Between a vacuum gripper's flat 400 × 280 mm plate and the cartons that it lifts goes a soft sealing pad, stuck to the plate and thrown away when worn. The plate has 240 air holes in 3 mm counterbores, in 13 centred rows 20 mm apart, 18 and 19 by turns at 20 mm pitch, and each needs its own suction cell; 192 covered cells must hold 740 N at −56 kPa. The pad must seal over labels 0.5 mm high in dusty halls, works at up to −75 kPa, and is needed 100 times a year for new grippers.

Force sets the cell size: 740 N / (192 × 0.056 N/mm²) = 69 mm² each, or 9.4 mm across. I take 10 mm, which gives 844 N and leaves 10 mm of foam between neighbours in a row.

The foam is very soft closed-cell EPDM. It is airtight without being squeezed, so one cell doesn't leak into the next. It yields 25% at 15 kPa. Full vacuum on all cells gives 1,414 N over 918 cm² of foam, which is that same 15 kPa, so 10 mm of thickness sinks by about 2.5 mm and can close round a label.

Outline and cells are cut in one stroke of a steel-rule die, which keeps a wearing part cheap. The edge stays 1 mm inside the plate's. The pattern is the same after a half turn, so a new pad can't go on the wrong way round.

CAD program (CadQuery, mm):

```python
"""Foam pad."""

import cadquery as cq

LENGTH, WIDTH = 400, 280
FOAM_T, FOAM_INSET = 10, 1
CELL_D, CELL_PITCH, CELL_ROWS, CELLS_IN_ROW = 10, 20, 13, (18, 19)
ROWS = [[((i - (count - 1) / 2) * CELL_PITCH, (row - (CELL_ROWS - 1) / 2) * CELL_PITCH) for i in range(count)]
        for row in range(CELL_ROWS) for count in [CELLS_IN_ROW[row % 2]]]
CELLS = [cell for row in ROWS for cell in row]

# very soft closed-cell EPDM, 130 kg/m3, 25% at 15 kPa; it is airtight without any squeeze
pad = (
    cq.Workplane("XY")
    .rect(LENGTH - 2 * FOAM_INSET, WIDTH - 2 * FOAM_INSET)
    .pushPoints(CELLS)
    .circle(CELL_D / 2)
    .extrude(FOAM_T)
)

result = pad
```
